The last bending link of a paint robot's wrist swings ±140° in a fork and holds the gears of both final axes. Origin: wrist centre; y is the bend axis, x points to the tool.

- Fork: 81 mm between cheeks, root 96 mm behind the origin.
- Bend bearings, from |y| 28.5: 70 × 85 × 7 mm at +y, 50 × 65 × 7 mm at -y. Outside them: seals of 90 and 68 mm, 4 mm wide.
- Bend gear: 40 mm boss seated at y 26, eight M5 on a 30 mm circle; behind it a 10 × 19 × 5 mm bearing.
- Roll gear: 70 mm ring seated at x 46, eight M3 on a 62 mm circle, 15° and 45° from z.
- Roll shaft: 12 × 21 × 5 mm bearings from |x| 31.5.
- Tool housing: on x 51, four M5 at 44 × 80 mm.
- Mitre gears at the centre need 60 mm, in fluid grease.
- Torque: 137 N m in bend, 216 N m across the bearings.
- 100 a year.

Nearly all of this part is bores that cross at one point, so their alignment decides the design. It is milled from a solid 6061 block from all six sides. A casting would still need every one of these cuts.

The block is 80 mm wide, which leaves 0.5 mm at each cheek. It is 100 mm high, so 5 mm of wall stays round the 90 mm seal. The back ends at x -76 with its corners cut off; they swing at no more than 84 mm, well inside the fork's root.

The bend bearings stand 64 mm apart at their middles, so 216 N m loads each with 3.4 kN. Bearing seats are 0.03 mm over size and the rings are bonded, as warm aluminium would release a light press fit.

A 61 mm room in the middle takes the mitre gears. Small passages lead its grease to both reducers, and plugged ports above and below fill and drain it.

The model, in CadQuery:

```python
"""Tilting body."""

import math
import cadquery as cq

BOND = 0.03
LEAD = 0.5
MARK_D, MARK_DEPTH = 3, 1.5  # witness marks, a pair at each joint: they line up with the turret forward, the lower arm upright and forearm and wrist level
J5_CUP_BOSS = 40
J6_CUP_D, J6_CUP_WIDTH = 70, 7.5
CARTRIDGE_D = 55
J5_CUP_Y = 26
TILT_W, TILT_FRONT, TILT_BACK, TILT_TOP = 80, 51, -76, 50
TILT_SIDE = [(TILT_BACK, -36), (-60, -TILT_TOP), (TILT_FRONT, -TILT_TOP), (TILT_FRONT, TILT_TOP), (-60, TILT_TOP), (TILT_BACK, 36)]
TRUNNION_Y, TRUNNION_SHIM_T, BEVEL_ROOM, J6_SPLINE_X, J6_BEARING_X = 28.5, 0.5, (61, 18), 46, 31.5
SEALS = {"J5 seal": (75, 90, 4), "Trunnion seal": (CARTRIDGE_D, 68, 4)}  # shaft, outside, width
J6_FOOT = 59
PITCH = {3: 0.5, 5: 0.8, 8: 1}
DRILL_POINT = 0.3  # height of a 118 degree point, in diameters
BEARING_SIZES = {"6800": (10, 19, 5), "6801": (12, 21, 5), "6810": (50, 65, 7), "6714": (70, 85, 7)}  # bore, outside, width
BONDED = {size: d + BOND for size, (bore, d, width) in BEARING_SIZES.items()}  # seats in aluminium, which would let go of a light press fit when warm
TRUNNION_END = TRUNNION_Y + 7
J5_LAND_Y = TRUNNION_END + TRUNNION_SHIM_T


def ring(pcd, count, start=0):
    angles = [math.radians(start + 360 * k / count) for k in range(count)]
    return [(pcd / 2 * math.cos(a), pcd / 2 * math.sin(a)) for a in angles]


def level(plane, t):
    """A workplane at t along the normal of a named plane."""
    return cq.Workplane(plane).workplane(offset=t)


def turned(places, profile):
    """A closed profile of (diameter, station), revolved about the normal at each place."""
    tool = (
        cq.Workplane("XZ")
        .polyline([(d / 2, t) for d, t in profile])
        .close()
        .revolve(360, (0, 0, 0), (0, 1, 0))
        .val()
    )
    return places.eachpoint(lambda loc: tool.moved(loc), True)


def seat(d, plane, mouth, floor):
    """A bore with a lead at its mouth; mouth and floor lie along the plane's normal."""
    depth = mouth - floor
    return turned(
        level(plane, mouth).pushPoints([(0, 0)]),
        [(0, 0), (d + 2 * LEAD, 0), (d, -LEAD), (d, -depth), (0, -depth)],
    )


def hole(places, d, depth):
    return places.circle(d / 2).extrude(-depth)


def tapped(places, d, depth):
    """A blind thread at its outside diameter, with the drilled hole below it."""
    drill, deep = round(d - PITCH[d] + 0.01, 1), depth + 2 * PITCH[d]
    return turned(
        places,
        [(0, 0), (d, 0), (d, -depth), (drill, -depth), (drill, -deep), (0, -deep - DRILL_POINT * drill)],
    )


def screw_depth(d, length, grip):
    return math.ceil(length - grip + 1.5 * PITCH[d])


body = (
    cq.Workplane("XZ")
    .polyline(TILT_SIDE)
    .close()
    .extrude(TILT_W / 2, both=True)
    .edges("|Y and (not >X)")
    .fillet(8)
)

# J5 side
body = (
    body.cut(seat(SEALS["J5 seal"][1], "ZX", TILT_W / 2, J5_LAND_Y))
    .cut(seat(BONDED["6714"], "ZX", J5_LAND_Y, TRUNNION_Y))
    .cut(hole(level("ZX", TRUNNION_Y), 81, TRUNNION_Y - J5_CUP_Y - 1.5))
    .cut(seat(J5_CUP_BOSS, "ZX", J5_CUP_Y + 1.5, J5_CUP_Y))
    .cut(seat(BONDED["6800"], "ZX", J5_CUP_Y, J5_CUP_Y - 5))
)

# Trunnion side and bevel room
body = (
    body.cut(seat(SEALS["Trunnion seal"][1], "XZ", TILT_W / 2, J5_LAND_Y))
    .cut(seat(BONDED["6810"], "XZ", J5_LAND_Y, TRUNNION_Y))
    .cut(seat(BEVEL_ROOM[0], "XZ", TRUNNION_Y, -BEVEL_ROOM[1]))
    .cut(hole(level("ZX", J5_CUP_Y - 5), 15, J5_CUP_Y - 5 - BEVEL_ROOM[1]))
)

# J6 bores, front and back
body = (
    body.cut(seat(J6_CUP_D, "YZ", TILT_FRONT, J6_SPLINE_X))
    .cut(seat(54, "YZ", J6_SPLINE_X, J6_SPLINE_X - 1))
    .cut(seat(BONDED["6801"], "YZ", J6_SPLINE_X - 1, J6_BEARING_X))
    .cut(hole(level("YZ", J6_BEARING_X), 18, 4))
    .cut(seat(BONDED["6801"], "ZY", -TILT_BACK, J6_BEARING_X))
    .cut(hole(level("ZY", J6_BEARING_X), 18, 4))
)

# grease ways to the two strain wave gears
body = body.cut(
    hole(level("ZX", J5_CUP_Y + 1.5).pushPoints([(-26, 0), (26, 0)]), 6, J5_CUP_Y + 1.5 - BEVEL_ROOM[1])
).cut(hole(level("YZ", J6_SPLINE_X - 1).pushPoints([(0, -20), (0, 20)]), 6, 26))

# A grease way behind a flush plug; a nipple takes the plug's place while the room is filled.
port = tapped(level("XY", TILT_TOP).pushPoints([(0, -5)]), 8, 12).union(
    hole(level("XY", TILT_TOP).pushPoints([(0, -5)]), 6, 21)
)
body = body.cut(port).cut(port.mirror("XY"))

witness = turned(
    level("XY", TILT_TOP).pushPoints([(0, 24)]),
    [(0, 0), (MARK_D, 0), (MARK_D, -MARK_DEPTH), (0, -MARK_DEPTH - DRILL_POINT * MARK_D)],
)
body = body.cut(witness)

# M5x12, class 12.9; the cup is ordered with holes for M5, to hold its peak torque by friction
body = body.cut(hole(level("ZX", J5_CUP_Y).pushPoints(ring(30, 8)), 5, J5_CUP_Y - BEVEL_ROOM[1]))

# M3x14 for the J6 spline, M5x16 for the J6 housing
J6_SPLINE_SPOTS = [(y, z) for y, z in ring(62, 12, 15) if abs(z) > 15]
body = body.cut(
    tapped(level("YZ", J6_SPLINE_X).pushPoints(J6_SPLINE_SPOTS), 3, screw_depth(3, 14, J6_CUP_WIDTH))
).cut(
    tapped(level("YZ", TILT_FRONT).rarray(44, 80, 2, 2), 5, screw_depth(5, 16, J6_FOOT - TILT_FRONT))
)

result = body
```
